Each front shoulder of a driverless truck carries a flexible signal light, 28 mm high and 4.5 thick, which needs a frame to protect its edges. On the near side the painted wall runs along y −220 to x 296, slants to (420, −120) and continues back along x 420, with outside corners of R42; the far side is its mirror image. The light starts at x 248, goes round both corners and ends at y −53, between 1,172 and 1,200 mm above the floor. A deck lies at 1,124 and the housing's top at 1,262. On one side a stop button's head reaches to 211 mm from the middle. Passing goods will rub against the frame. With one on each side, 400 are needed a year.

At 400 a year I don't want an injection mould, or separate left and right parts. I mill the frame flat from 5 mm ABS sheet, as a laser would melt its edges and give off poisonous fumes, and bend it hot over a form. Its height, 1,140 to 1,232 mm, is centred on the light, so the same part turned upside down fits the other shoulder.

It follows the wall round both corners with 0.1 mm for the bond. The window is 29 mm high, half a millimetre clear above and below the light, with 31.5 mm of frame over and under it. That gives a wide band to glue. The light's thickness sets the sheet's: a 4 mm frame would lie 0.5 mm below the face of the 4.5 mm light, and passing goods would rub on the light first. At 5 mm the frame stands 0.5 mm proud of the light and shields its edges.

The front end starts at x 218, 7 mm clear of the stop button's head. A long window would distort as the sheet softens, so a tie stays across it during bending and is milled out afterwards.

The model, in build123d:

```python
"""Light bezel."""

from math import acos, sin, tan
from build123d import *

HALF = 440
DEPTH = 310
COWL_Y = -220
COWL_X = 296
COWL_HALF = 420
COWL_CORNER_Y = -120
COWL_R = 42
BEZEL_T, BEZEL_Z, BEZEL_ENDS = 5, (1140, 1232), (218, -22)  # stands 0.5 proud of the 4.5 thick light
LIGHT_Z = (1172, 1200)
LIGHT_ENDS = (248, -53)


def path(points, closed=False):
    """Lines through (x, y) corners; a third number rounds that corner."""
    n, corners = len(points), []
    for i, p in enumerate(points):
        here = Vector(p[0], p[1])
        if len(p) < 3:
            corners.append([here])
            continue
        a, b = ((Vector(*points[k % n][:2]) - here).normalized() for k in (i - 1, i + 1))
        half = acos(a.dot(b)) / 2
        reach = p[2] / tan(half)
        corners.append([here + a * reach, here + (a + b).normalized() * (p[2] / sin(half) - p[2]), here + b * reach])
    edges = []
    for i, corner in enumerate(corners):
        if len(corner) == 3:
            edges.append(Edge.make_three_point_arc(*corner))
        if (closed or i < n - 1) and (corners[(i + 1) % n][0] - corner[-1]).length > 1e-6:
            edges.append(Edge.make_line(corner[-1], corners[(i + 1) % n][0]))
    return Wire(edges)


def outline(points):
    face = Face(path(points, closed=True))
    return face if face.normal_at().Z > 0 else -face


def inset(points, by):
    """The same run of corners, moved to its left."""
    ways = [(Vector(*b[:2]) - Vector(*a[:2])).normalized() for a, b in zip(points, points[1:])]
    moved = []
    for p, a, b in zip(points, ways[:1] + ways, ways + ways[-1:]):
        q = Vector(*p[:2]) + Vector(-a.Y - b.Y, a.X + b.X) * (by / (1 + a.dot(b)))
        moved.append((q.X, q.Y, *(r - by if a.cross(b).Z > 0 else r + by for r in p[2:])))
    return moved


def strip(points, t):
    """The section of a bent sheet that lies to the left of the points."""
    return outline(list(points) + inset(points, t)[::-1])


def rect(x0, x1, y0, y1, r=None):
    return outline([(x, y, r) if r else (x, y) for x, y in ((x0, y0), (x1, y0), (x1, y1), (x0, y1))])


def level(z):
    return Plane.XY.offset(z)


def cowl(by=0, start=0, back=-2):
    """The near shoulder's outline."""
    return inset([(start, COWL_Y), (COWL_X, COWL_Y, COWL_R), (COWL_HALF, COWL_CORNER_Y, COWL_R), (COWL_HALF, back)], by)


with BuildPart() as bezel:
    extrude(level(BEZEL_Z[0]) * strip(cowl(-BEZEL_T - 0.1, *BEZEL_ENDS), BEZEL_T), BEZEL_Z[1] - BEZEL_Z[0])
    extrude(level(LIGHT_Z[0] - 0.5) * rect(LIGHT_ENDS[0] - 0.5, HALF, -DEPTH, LIGHT_ENDS[1] + 0.5), LIGHT_Z[1] - LIGHT_Z[0] + 1, mode=Mode.SUBTRACT)

result = bezel.part
```
